On a transfer carriage, a short air cylinder raises a swivelling tower by 20 mm. We need the piece between them, one per machine and 100 a year.

Datum is the cylinder's axis, at the shoulder of its rod. From that shoulder an M8 stud rises 12 mm. Four guide rods, 12 mm across, end level with the shoulder at x = ±52, y = ±40, each tapped M5, 12 mm deep. On top lies the swivel actuator, 120 long in x and 60 wide, with a flat underside. Two M5 screws at x = ±45 come down through it and stand out 8 mm.

The cylinder pushes with 630 N, and about 4 kg stands above. The rods must stay square to the piece or they will bind in their bushes. Nothing may touch the actuator's underside from below. Keep within the carriage, 176 by 156 mm.

One flat plate joins all three neighbours: 6061-T6, 150 × 130 × 15 mm, laser-cut, then drilled, tapped and anodised.

The stud sets the thickness. It rises 12 mm, so 15 mm takes all of its thread and leaves 3 mm under the actuator. The M8 thread goes right through, and so do the two M5 threads at x = ±45.

The rods stand with their end faces against the plate's flat underside, which keeps them square. M5 × 25 countersunk screws hold them from above, with 10 mm in each rod. Their heads lie flush, and they miss the actuator's sides by about 4 mm, so they can be reached with the actuator in place.

Strength is no issue. Even if the tower jams and the rods hold the plate, 630 N over the 104 mm between them gives 630 × 104 / 4 = 16.4 N m. Across 122 mm of width that is under 4 MPa.

CAD program (CadQuery, mm):

```python
"""Lift plate."""

import cadquery as cq

CLEAR = {3: 3.4, 4: 4.5, 5: 5.5, 6: 6.6, 8: 9, 10: 11}  # ISO 273 clearance holes
SUNK_HEAD = 2.24
ROTARY_SCREWS = 45
GUIDE_X = 52
GUIDE_ROD_Y = 40
LIFT_PLATE = (75, 65, 15)

half_x, half_y, thickness = LIFT_PLATE
plate = (
    cq.Workplane("XY")
    .box(2 * half_x, 2 * half_y, thickness, centered=(True, True, False))
    .edges("|Z")
    .fillet(3)
    .faces(">Z")
    .workplane(origin=(0, 0, thickness))
    .hole(8)
    .faces(">Z")
    .workplane(origin=(0, 0, thickness))
    .pushPoints([(-ROTARY_SCREWS, 0), (ROTARY_SCREWS, 0)])
    .hole(5)
    # Clearance holes for ISO 10642 heads.
    .faces(">Z")
    .workplane(origin=(0, 0, thickness))
    .rarray(2 * GUIDE_X, 2 * GUIDE_ROD_Y, 2, 2)
    .cskHole(CLEAR[5], SUNK_HEAD * 5, 90)
)

result = plate
```
